- Two of these go in each wooden push toy, so 4,000 are needed a year.
- Each joins a left and a right wheel into one set that turns in the toy's body.
- Datum: the mid-plane of the body, which is 20 mm thick. The axle runs through a 9 mm bore square to it.
- Each wheel is 44 mm across and has a blind socket, 8.1 mm in diameter and 10 mm deep, with a flat floor and a 0.5 mm chamfer at its mouth. The mouth faces the body and must stand 0.5 to 1.0 mm off it when centred.
- The wheels must not come off or turn on the axle under a 90 N pull or a 0.34 N·m twist. The pull may act at the wheel's rim, 20 mm off the axis.
- A child's lean puts 55.5 N on each wheel, 18.25 mm from the datum.
- Rooms range from dry to damp. The toy is wiped, never soaked.

A plain 8 mm beech dowel suits both fits: 0.1 mm for glue in the sockets and 1 mm of running play in the bore. It needs no shoulders, because its ends can bottom on the socket floors and place the wheels. That makes length the critical size: 20 + 2 × 0.75 + 2 × 10 = 41.5 mm. The dowel is sawn, then faced square to length.

An outward pull at the rim bends it harder than the lean does: 90 × 20 / 50.3 = 36 MPa, against about 100 MPa for beech. The lean gives 20 MPa. The 0.34 N·m twist, with the other wheel held, gives 340 / 100.5 = 3.4 MPa, against a shear strength of about 14 MPa. A 90 N pull round the rim just turns the set in its bore. With the other wheel held as well it would twist the axle to 90 × 22 / 100.5 = 20 MPa and could break it, but that is 1.98 N·m, nearly six times the twist asked, so the dowel stays at 8 mm.

A 0.5 mm chamfer at each end leads it into the socket and spreads the glue. That leaves 9 mm glued, or 226 mm², so a straight 90 N pull stresses the glue to only 0.40 MPa. Fine pressed flutes at the ends, not drawn, let trapped air and glue out. The wood stays bare so that the glue can hold.

CAD program (CadQuery, mm):

```python
"""Axle. Axis along z, centred on the origin."""

import cadquery as cq

SOCKET_DEPTH = 10
BODY_T = 20
AXLE_D = 8  # stock beech dowel, gauged to fit the sockets
AXLE_CHAMFER = 0.5
SIDE_PLAY = 0.75  # between each boss and the body, with room for the board to swell
BOSS_Y = BODY_T / 2 + SIDE_PLAY
AXLE_L = 2 * (BOSS_Y + SOCKET_DEPTH)  # bottoms in both sockets, and so sets the side play

axle = (
    cq.Workplane("XY")
    .circle(AXLE_D / 2)
    .extrude(AXLE_L / 2, both=True)  # the ends are knurled with flutes that let air and glue out of the sockets; drawn plain
    .faces("<Z or >Z")
    .edges()
    .chamfer(AXLE_CHAMFER)
)

result = axle
```
